The middle layer of a micro servo carries its works and sets the gear centres. Datum: plan centre, X lengthwise, base at Z 0. It joins two 16.3 x 8.4 mm covers at Z 4.2 and 10.3.

Seated from below at Z 9.2: a 5 x 8 mm motor with a 2.0 mm nose at X -4.175, and a 6 x 2.2 mm potentiometer with a 1.6 mm bush at X 4.0 and a flat at X 6.7 that keys it. A 0.6 mm gear pin stands at X -0.2, foot at Z 7.8; its foot takes 3 N sideways. Gears rest at Z 9.95 on the pin (radius 3.42) and at Z 10.75 round X 4.0, where hand pushes arrive.

A 0.6 mm board tops out at Z 4.2. Screws of 1 mm pass at (-7.15, 3.2) and (7.15, -3.2); one from above bites at (7.15, 3.2), down to Z 8.3. Three 0.8 mm wires leave at 45° over the lower cover's ramp, X + Z = 7.84, and must be gripped. Damp air; 200,000 a year.

Gear centres matter most, so all three bores go through one 0.6 mm deck, from Z 9.2 to 9.8, and one tool sets them. I mould it in PA6, which fills 0.6 mm walls and bears the turning gears. Its sizes hold for conditioned nylon; from dry to damp the gear centres move 0.017 mm each way, which the teeth allow for.

The motor's nose has 0.02 mm of play in its bore. Four crush ribs, 4 mm long, grip the can at 4.9 mm. The pin's bore is 0.02 mm tight and runs down into a 1.8 mm boss, since the deck alone is too thin to hold it upright. The bush is 0.02 mm tight too.

A pad lifts the lower gear 0.15 mm off the deck. A collar round X 4.0 rises to Z 10.75 and takes the hand pushes; it is cut back to clear the lower gear's wheel by 0.2 mm. Ribs reach down to Z 4.2 to seat the board. At the +X end a tongue comes down over the wires and leaves them 0.65 mm, so they are squeezed by 0.15 mm. The corner post at (7.15, 3.2) has a 0.8 mm pilot, 2.9 mm deep.

CAD program (CadQuery, mm):

```python
"""Middle case."""

import math
import cadquery as cq

LENGTH, THICK, CORNER_R = 16.3, 8.4, 0.7
LOWER_SEAM = 4.2
UPPER_SEAM = 10.3
DRAFT = 0.6
SEAM_CHAMFER = 0.08
WALL, ROOM_R = 0.6, 0.3
LIP_H, LIP_STEP, LIP_PLAY, LIP_CHAMFER = 0.5, 0.3, 0.05, 0.1  # stepped lips at both seams
PILOT_STEP = 0.33
DECK = UPPER_SEAM - LIP_H  # the gear deck lies sunk in the middle case
UNDER_DECK = DECK - WALL
RIB_T, RIB_DRAFT = 0.5, 0.5
LEAD_IN, SEAT_FLARE, ROOT_R = 0.3, 0.2, 0.15
SCREW_INSET = 1.0
SCREW_CLEAR_D, SCREW_PILOT_D, PILOT_DEPTH = 1.1, 0.8, 2.9
POST_R = 0.95
SCREW_X, SCREW_Y = LENGTH / 2 - SCREW_INSET, THICK / 2 - SCREW_INSET
BASE_SCREWS = [(-SCREW_X, SCREW_Y), (SCREW_X, -SCREW_Y)]
TOWER_SCREWS = [(SCREW_X, SCREW_Y)]
PRESSURE_ANGLE = 20


def involute(angle):
    return math.tan(angle) - angle


def wheel_tip_r(pinion, wheel, module, centres, shift, addendum):
    """The tip radius of a wheel, which is shifted to mesh at these centres. The pinion's shift and the wheel's addendum are in modules."""
    pressure, both = math.radians(PRESSURE_ANGLE), pinion + wheel
    running = math.acos(both * module / 2 * math.cos(pressure) / centres)
    wheel_shift = (involute(running) - involute(pressure)) * both / (2 * math.tan(pressure)) - shift
    return (wheel / 2 + wheel_shift + addendum) * module


OUTPUT_X, GEAR_CENTRES = 4.0, 4.2
MOTOR_CENTRES = 3.975
PIN_X = OUTPUT_X - GEAR_CENTRES
MOTOR_X = PIN_X - MOTOR_CENTRES
WHEEL_1_TIP_R = wheel_tip_r(9, 44, 0.15, MOTOR_CENTRES, 0.3, 1.1)  # module to JIS B 1701
FACE_1 = 0.6
WHEEL_GAP = 0.2
THRUST_PAD_D = 1.6
THRUST_PAD_H = 0.15
BORE_CHAMFER = 0.1
GEAR_1_Z = DECK + THRUST_PAD_H
GEAR_2_Z = GEAR_1_Z + FACE_1 + WHEEL_GAP
PIN_D = 0.6
PIN_SEAT_L = 2.0
PIN_BOSS_D = 1.8
PIN_PRESS = 0.02
PIN_Z = DECK - PIN_SEAT_L
THRUST_COLLAR_D = 3.0
THRUST_COLLAR_BORE = 1.8
MOTOR_D = 5.0
MOTOR_NOSE_D = 2.0
MOTOR_SEAT_L, RIB_PRESS, NOSE_PLAY = 4.0, 0.1, 0.02  # press and play on the diameter
POT_H = 2.2
POT_FLAT = 2.7
POT_KEY_PITCH = 1.8
POT_KEY_PLAY = 0.03
POT_BUSH_D = 1.6
POT_BUSH_PRESS = 0.02
BOARD_X0 = -1.45
BOARD_X1 = 7.2
BOARD_W = 7.0
BOARD_PLAY = 0.1
LEDGE_W = 0.45
BOARD_RIBS = (PIN_X, 4.9)
WIRE_D, LEAD_X = 0.8, 8.3  # where its slant meets the plane of the base
LEAD_PINCH = 0.15
LEAD_NOTCH_W, LEAD_NOTCH_DRAFT, JAW_LAND = 2.5, 3, 0.15
TONGUE_FLANGE_W, TONGUE_FLANGE_Z = 3.6, 1.3  # its flange bears inside the cover's wall
TONGUE_X = BOARD_X1 + BOARD_PLAY
SIDES = (-1, 1)


def level(z, x=0.0, y=0.0):
    return cq.Workplane("XY", origin=(x, y, z))


def corners(z, height, screws, r, taper=0.0):
    """The case's corners round these screws, reaching r inward from each."""
    reach = 2.5
    square = cq.Sketch().rect(2 * reach, 2 * reach).vertices().fillet(r)
    posts = [
        square.moved(cq.Location((x + math.copysign(reach - r, x), y + math.copysign(reach - r, y), 0)))
        for x, y in screws
    ]
    return level(z).placeSketch(*posts).extrude(height, taper=taper)


def block(z, height, inset=0.0, screws=(), taper=0.0):
    """The case's outline from height z, set in by inset, less the corner posts of these screws, narrowing away from z."""
    outline = (
        cq.Sketch()
        .rect(LENGTH - 2 * inset, THICK - 2 * inset)
        .vertices()
        .fillet(max(CORNER_R - inset, ROOM_R))
    )
    body = level(z).placeSketch(outline).extrude(height, taper=taper)
    if screws:
        body = body.cut(corners(z, height, screws, POST_R, -taper))
    return body


def lip(seam, height, step, play, screws):
    """The inner half of the wall, which hangs from a seam into the piece below; it stops at the posts of these screws."""
    return (
        block(seam, -height, step + play)
        .faces("<Z").edges().chamfer(LIP_CHAMFER)
        .cut(block(seam, -height, WALL))
        .cut(corners(seam, -height, screws, POST_R + LIP_PLAY))
    )


def tongue():
    """It closes the lead's notch, flush with the bottom cover. Its flange runs on up the end wall to the deck."""
    # where the plane of the lead's upper jaw meets the plane of the base
    jaw_x = LEAD_X + (WIRE_D - LEAD_PINCH) / math.sqrt(2)
    top, flare = LOWER_SEAM + SEAM_CHAMFER, math.tan(math.radians(LEAD_NOTCH_DRAFT))
    start_x, land_x = TONGUE_X + LIP_PLAY, LENGTH / 2 - JAW_LAND
    half = LEAD_NOTCH_W / 2 - LIP_PLAY
    notch = (
        cq.Workplane("YZ")
        .polyline([(-half, 0), (half, 0), (half + top * flare, top), (-half - top * flare, top)])
        .close()
        .extrude(LENGTH)
    )
    way = (
        cq.Workplane("XZ")
        .polyline([(start_x, top), (start_x, jaw_x - start_x), (land_x, jaw_x - land_x),
                   (LENGTH, jaw_x - land_x), (LENGTH, top)])
        .close()
        .extrude(THICK / 2, both=True)
        .intersect(notch)
        .intersect(block(top, -LOWER_SEAM, taper=DRAFT))
    )
    below_jaw = (
        cq.Workplane("XZ")
        .polyline([(jaw_x, 0), (jaw_x - LOWER_SEAM, LOWER_SEAM), (jaw_x - LOWER_SEAM, 0)])
        .close()
        .extrude(THICK / 2, both=True)
    )
    x0, x1 = TONGUE_X - LIP_PLAY, LENGTH / 2 - LIP_STEP
    flange = (
        level(UNDER_DECK, (x0 + x1) / 2)
        .rect(x1 - x0, TONGUE_FLANGE_W)
        .extrude(TONGUE_FLANGE_Z - UNDER_DECK, taper=RIB_DRAFT)
        .cut(below_jaw)
    )
    return way.union(flange)


def middle_case_room():
    """The room under the deck, with the lead-ins for the motor's nose and the potentiometer's bush."""
    room = (
        block(LOWER_SEAM, UNDER_DECK - LOWER_SEAM, WALL, BASE_SCREWS, DRAFT)
        .faces(">Z").edges().fillet(ROOT_R)
    )
    for x, d in ((MOTOR_X, MOTOR_NOSE_D + NOSE_PLAY), (OUTPUT_X, POT_BUSH_D - POT_BUSH_PRESS)):
        room = room.union(cq.Workplane(obj=cq.Solid.makeCone(
            d / 2 + BORE_CHAMFER, d / 2, ROOT_R, cq.Vector(x, 0, UNDER_DECK))))
    return room


def rib(start, end, foot):
    """A rib with round ends, whose crests lie at start and end."""
    run_x, run_y = end[0] - start[0], end[1] - start[1]
    return (
        level(UNDER_DECK, start[0] + run_x / 2, start[1] + run_y / 2)
        .slot2D(math.hypot(run_x, run_y), RIB_T, math.degrees(math.atan2(run_y, run_x)))
        .extrude(foot - UNDER_DECK, taper=RIB_DRAFT)
    )


def middle_case_ribs():
    """What hangs from the deck: the seats of motor, pin and board, the potentiometer's key and the tower screw's post."""
    side_y, end_x, grip_r = THICK / 2 - ROOT_R, LENGTH / 2 - ROOT_R, (MOTOR_D - RIB_PRESS) / 2
    seat_z, ledge_y, stop_x = UNDER_DECK - MOTOR_SEAT_L, BOARD_W / 2 - LEDGE_W, BOARD_X0 - BOARD_PLAY - RIB_T / 2
    ribs = [((MOTOR_X - grip_r, 0), (-end_x, 0), seat_z), ((MOTOR_X + grip_r, 0), (PIN_X + RIB_T / 2 - LIP_PLAY, 0), seat_z),
            ((PIN_X, -side_y), (PIN_X, side_y), seat_z)]
    for side in SIDES:
        ribs.append(((MOTOR_X, side * grip_r), (MOTOR_X, side * side_y), seat_z))
        ribs.append(((OUTPUT_X + POT_FLAT + POT_KEY_PLAY, side * POT_KEY_PITCH / 2), (end_x, side * POT_KEY_PITCH / 2), UNDER_DECK - POT_H))
        ribs.append(((stop_x, side * ledge_y), (stop_x, side * (THICK / 2 - LIP_STEP - LIP_CHAMFER)), LOWER_SEAM - LIP_H + LIP_CHAMFER))
        ribs += [((x, side * ledge_y), (x, side * side_y), LOWER_SEAM) for x in BOARD_RIBS]
    post_h = UPPER_SEAM - PILOT_DEPTH - WALL - UNDER_DECK
    post = corners(UNDER_DECK, post_h, TOWER_SCREWS, POST_R).intersect(block(UNDER_DECK, post_h, LIP_STEP))
    seat = cq.Solid.makeCone(MOTOR_D / 2 + SEAT_FLARE, grip_r, 2 * LEAD_IN, cq.Vector(MOTOR_X, 0, seat_z))

    part = level(UNDER_DECK, PIN_X).circle(PIN_BOSS_D / 2).extrude(-PIN_SEAT_L)
    for start, end, foot in ribs:
        part = part.union(rib(start, end, foot))
    return part.cut(cq.Workplane(obj=seat)).union(post)


# thrust collar, cut back for the wheel of gear 1
collar = (
    level(DECK, OUTPUT_X)
    .circle(THRUST_COLLAR_D / 2)
    .circle(THRUST_COLLAR_BORE / 2)
    .extrude(GEAR_2_Z - DECK)
    .cut(level(DECK, PIN_X).circle(WHEEL_1_TIP_R + WHEEL_GAP).extrude(GEAR_2_Z - DECK))
)
thrust_pad = level(DECK, PIN_X).circle(THRUST_PAD_D / 2).extrude(THRUST_PAD_H)

case = (
    block(LOWER_SEAM, UPPER_SEAM - LOWER_SEAM, taper=DRAFT)
    .faces("<Z or >Z").edges().chamfer(SEAM_CHAMFER)
    .cut(block(UPPER_SEAM, DECK - UPPER_SEAM, PILOT_STEP, BASE_SCREWS + TOWER_SCREWS))
    .cut(middle_case_room())
    .union(lip(LOWER_SEAM, LIP_H, LIP_STEP, LIP_PLAY, BASE_SCREWS))
    .union(middle_case_ribs())
    .union(tongue())
    .union(collar)
    .union(thrust_pad)
)

result = (
    case
    .copyWorkplane(level(GEAR_1_Z))
    .pushPoints([(PIN_X, 0)])
    .cskHole(PIN_D - PIN_PRESS, PIN_D + 2 * BORE_CHAMFER, 60, GEAR_1_Z - PIN_Z)
    .copyWorkplane(level(DECK))
    .pushPoints([(MOTOR_X, 0)])
    .hole(MOTOR_NOSE_D + NOSE_PLAY, WALL)
    .copyWorkplane(level(DECK))
    .pushPoints([(OUTPUT_X, 0)])
    .hole(POT_BUSH_D - POT_BUSH_PRESS, WALL)
    .copyWorkplane(level(UPPER_SEAM))
    .pushPoints(BASE_SCREWS)
    .hole(SCREW_CLEAR_D)
    .copyWorkplane(level(UPPER_SEAM))
    .pushPoints(TOWER_SCREWS)
    .hole(SCREW_PILOT_D, PILOT_DEPTH)
)
```
